A counterweight for the rear of a driverless reach truck; four identical ones stand one behind another.

- Together they must weigh at least 400 kg; each must suit a 125 kg hoist.
- Datum: truck centreline and floor. They stand against a vertical bulkhead with M16 threads 430 mm each side of the centre, at heights 340 and 620.
- Side walls are 507 mm from the centre. The two legs' flat tops lie at height 200, from 425 to 507 mm out.
- Between the legs a moving carriage passes underneath, up to height 203. Its lift hose, 276 mm to the right, reaches height 220 under the foremost plate.
- A battery floor, welded in beforehand, begins at height 790 and reaches 125 mm out from the bulkhead. Depth for all four: 110 mm.
- A fan guard, 92 mm square, is centred 330 mm to the right at height 735; its air must get through.
- 1200 a year.

Weight per euro decides the material: plain S235 plate, laser-cut, with no casting pattern to pay for. Four plates of 25 mm fill 100 of the 110 mm depth. At 990 mm wide and up to height 780, each weighs about 103.5 kg, so the set reaches 414 kg.

Two feet stand on the leg tops and carry the plate while its screws go in. Between them the lower edge is raised to height 240. At 220 it would clear the carriage by 17 mm, but its lift hose by only 0.1 mm: the foremost plate's edge would chafe it. At 240 the hose has 20 mm.

A slot 104 mm wide, open at the top, leaves 6 mm beside the fan guard and lets the air through to the front. The four 17.5 mm holes take long M16 screws through the whole stack. A 40 mm hole on the centreline, near the top edge, takes the hoist's hook. The hook can't follow the plate under the battery floor, and on feet 25 mm deep a loose plate falls over at a lean of 2.4 degrees. So two M16 threaded rods, 250 mm long, go into the upper bulkhead threads first. In front of the floor the hoist brings the plate onto the rods and sets it down on the legs; only then does the hook come off, and the plate is pushed back. Once all four stand and the lower screws are tight, the rods give way to the upper screws, one at a time. The sides stay 12 mm off the walls, so the plate can be slid in.

The part in CadQuery (millimetres):

```python
"""Ballast plate. It stands on the legs while its screws go in.

Drawn flat, as seen from behind the truck: x from the centreline, y the height above the floor, z the thickness.
"""

import cadquery as cq

HALF = 517
WALL = 10
INSIDE = HALF - WALL
BALLAST = 25
BALLAST_Z = (240, 780)  # the lower edge clears the carriage's lift hose by 20
BALLAST_SCREWS = [(x, z) for x in (-430, 430) for z in (340, 620)]
LEG_Z = 125
LEG_H = 150
TUBE_W = 30
TRACK_X = INSIDE - TUBE_W
TRACK_W = 52
LEG_IN = TRACK_X - TRACK_W
LEG_TOP = LEG_Z + LEG_H / 2
FAN_AT = (330, 735)


def mirrored(*corners):
    """The right half's corners, followed by the left half's."""
    return [*corners, *((-x, y) for x, y in corners[::-1])]


low, high = BALLAST_Z
ballast = (
    cq.Workplane("XY")
    .polyline(mirrored((LEG_IN, low), (LEG_IN + 10, LEG_TOP), (INSIDE - 12, LEG_TOP), (INSIDE - 12, high)))
    .close()
    .extrude(BALLAST)
)
ballast = ballast.edges("|Z").filter(lambda e: abs(e.Center().y - low) < 0.1).fillet(10)
ballast = ballast.edges("|Z and <Y").fillet(5)
ballast = ballast.edges("|Z and >Y").fillet(15)

# the fan's air
fan_bottom = FAN_AT[1] - 52
fan = (
    cq.Workplane("XY", origin=(FAN_AT[0], fan_bottom, 0))
    .box(104, high + 20 - fan_bottom, BALLAST, centered=(True, False, False))
    .edges("|Z")
    .fillet(8)
)
ballast = ballast.cut(fan)

ballast = ballast.faces(">Z").workplane(origin=(0, 0, 0)).pushPoints(BALLAST_SCREWS).hole(17.5)
ballast = ballast.faces(">Z").workplane(origin=(0, 0, 0)).pushPoints([(0, high - 45)]).hole(40)  # lifting eye

result = ballast
```
